A CO2 incubator's water tank is closed in front by a non-magnetic stainless sheet. This part lies on that sheet and gives the outer door's magnetic gasket something to hold. x is from the centreline, z from the ground.

- Space: between cabinet flanges at x = ±303 mm, a kick plate ending at z = 61 and a header starting at z = 825.5. All are 1.2 mm sheet on the same plane; the gasket crosses to the header.
- Gasket: 13 mm wide, centred on x = ±294.5 and z = 71.5.
- Chamber opening: 490 x 612 mm, corners R50, centred at z = 441.
- M5 screws pass into the tank front at x = -256 and -218, z = 100 and 782 (glass-door brackets), and at x = 278, z = 422 and 460 (latch). Doors may hang on either side.
- An overloaded glass door pulls or presses each bracket with about 100 N.
- Kept dry, at up to 37 °C; wiped with 70% ethanol.
- 3,000 a year.

Magnets must hold on this panel, so it is mild steel, DC01. It stays outside the water, and powder coat protects it from room damp and wiping.

It is a flat laser-cut frame, 604 x 762.5 mm, which leaves 1 mm to each neighbour. At 1.2 mm thick it comes flush with the header, so the gasket crosses that joint without a step. The frame is 57 mm wide beside the opening. That takes the gasket's 13 mm track and, inside it, the latch screws, whose holes end 7 mm short of the gasket.

The 100 N at a bracket goes through the screws into the tank front. The panel is only clamped between them, so it needs no folds or thicker sheet.

There are twelve 5.5 mm holes, six for one hand of door and six mirrored for the other. One panel therefore serves both, and the unused holes are filled with screws.

The model, in OpenSCAD:

```openscad
// Front panel. The model's z = 0 lies 452.5 mm above the ground; PANEL_Z0, PANEL_Z1 and MOUTH_Z count from the ground, BRACKET_Z from the middle of the opening.

$fn = 96;

SHEET = 1.2;
ROOM_Z = 452.5;
PANEL_W = 604;
PANEL_Z0 = 62;
PANEL_Z1 = 824.5;
PANEL_R = 1;
MOUTH_W = 490;
MOUTH_H = 612;
MOUTH_R = 50;
MOUTH_Z = 441;
FRAME_H = 652;
BRACKET_X = -237;
BRACKET_PITCH = 38;
BRACKET_Z = FRAME_H / 2 + 2;
BRACKET_DROP = 13;
LATCH_X = 278;
LATCH_PITCH = 38;
HOLE_R = 2.75;
PIVOT_HOLES = [
    for (s = [-1, 1], x = [-BRACKET_PITCH / 2, BRACKET_PITCH / 2])
        [BRACKET_X + x, MOUTH_Z + s * (BRACKET_Z + BRACKET_DROP)]
];
LATCH_HOLES = [for (z = [-LATCH_PITCH / 2, LATCH_PITCH / 2]) [LATCH_X, MOUTH_Z + z]];
SPARE_HOLES = [for (p = concat(PIVOT_HOLES, LATCH_HOLES)) [-p[0], p[1]]];  // spare, for hinges on the right

module rounded_rectangle(w, h, r) {
    offset(r = r)
        square([w - 2 * r, h - 2 * r], center = true);
}

// Stands a profile upright across x and z, from y = 0 to the sheet's thickness.
module upright(z = 0) {
    translate([0, SHEET, z])
        rotate([90, 0, 0])
            linear_extrude(height = SHEET)
                children();
}

module frame() {
    upright(-ROOM_Z)
        difference() {
            translate([0, (PANEL_Z0 + PANEL_Z1) / 2])
                rounded_rectangle(PANEL_W, PANEL_Z1 - PANEL_Z0, PANEL_R);
            translate([0, MOUTH_Z])
                rounded_rectangle(MOUTH_W, MOUTH_H, MOUTH_R);
            for (p = concat(PIVOT_HOLES, LATCH_HOLES, SPARE_HOLES))
                translate(p)
                    circle(r = HOLE_R);
        }
}

frame();
```
